When a robot's lift overruns at the top, a ring on its 10 mm tool shaft must catch the stroke. It carries a urethane damper, 18 mm outside and 11 mm inside, on its upper face, and presses it against a nut 20 mm across with up to 135 N. The lift can arrive there at 0.7 m/s, with the weight of 2.8 kg in motion, the spin of its motor and screw included. The shaft is plain and ground where the ring sits, and must not be marked or drilled. Fitters set the height by hand and may need to change it. Between the tool below and the damper there is 14 mm of room along the shaft. The ring hangs over the customer's parts, so it must not shed rust or plating. 300 are needed a year.

A set screw would mark the shaft, so the ring clamps. It is turned from 303 stainless, which machines freely and needs no plating over the work.

It is 25 mm across, which leaves 7.5 mm of wall for an M3 screw beside the 10 mm bore, and 10.5 mm high. A 1 mm slit on one side lets it close. The screw crosses the slit 8.3 mm from the axis, with 1.6 mm of metal between its hole and the bore. Its head sits in a 6 mm seat, and the far jaw is threaded.

With 2 kN in the screw, which takes 1.2 N m, the lever about the unslit side presses each half on the shaft with about 3.9 kN. At a friction of 0.1 the ring holds some 780 N, nearly six times the 135 N. It does not stay put when the lift arrives at full speed. That blow carries 0.7 J, and with the drive still pushing, the ring slides up to 1.1 mm down the shaft before the lift stands (0.7 J over 780 less 135 N). After such a blow its height must be set again. The slide can also mark the shaft, which is not allowed: each half bears on it with some 37 MPa (3.9 kN on 10 by 10.5 mm), and at that pressure dry stainless can gall on steel. The ring must therefore be turned from tin bronze instead, which slides on a steel shaft without galling and needs no plating either. The flat upper face is wide enough for the whole damper to be bonded on.

The model, in FreeCAD:

```python
"""Stop collar."""

import FreeCAD as App
import Part
from FreeCAD import Vector

CLEAR = {2: 2.4, 2.5: 2.9, 3: 3.4, 4: 4.5, 5: 5.5, 6: 6.6}
COUNTERBORE = {2.5: 5, 3: 6, 4: 8, 6: 11}
LEAD_IN = 0.3
SHAFT_D = 10
COLLAR_D = 25
COLLAR_H = 10.5
COLLAR_SLIT = 1
COLLAR_SCREW_X = 8.3
COLLAR_SEAT = 4


def slab(x0, x1, y0, y1, z0, z1):
    return Part.makeBox(x1 - x0, y1 - y0, z1 - z0, Vector(x0, y0, z0))


def across(y, way, d):
    """A hole along the screw's axis, from y towards +y or -y."""
    return Part.makeCylinder(d / 2, COLLAR_D, Vector(COLLAR_SCREW_X, y, COLLAR_H / 2), Vector(0, way, 0))


collar = Part.makeCylinder(COLLAR_D / 2, COLLAR_H)
rims = [e for e in collar.Edges if isinstance(e.Curve, Part.Circle)]
collar = collar.makeChamfer(LEAD_IN, rims)

# Shaft bore, with a lead-in chamfer at the top
collar = collar.cut(Part.makeCylinder(SHAFT_D / 2, COLLAR_H))
collar = collar.cut(Part.makeCone(SHAFT_D / 2, SHAFT_D / 2 + LEAD_IN, LEAD_IN, Vector(0, 0, COLLAR_H - LEAD_IN)))

collar = collar.cut(slab(0, COLLAR_D, -COLLAR_SLIT / 2, COLLAR_SLIT / 2, 0, COLLAR_H))

# Clamping screw: seat for the head, clearance hole, tapped hole
collar = collar.cut(across(-COLLAR_SEAT, -1, COUNTERBORE[3]))
collar = collar.cut(slab(COLLAR_SCREW_X, COLLAR_D, -COLLAR_D, -COLLAR_SEAT, (COLLAR_H - COUNTERBORE[3]) / 2, (COLLAR_H + COUNTERBORE[3]) / 2))
collar = collar.cut(across(0, -1, CLEAR[3]))
collar = collar.cut(across(0, 1, 3))

result = collar.removeSplitter()
Part.show(result)
```
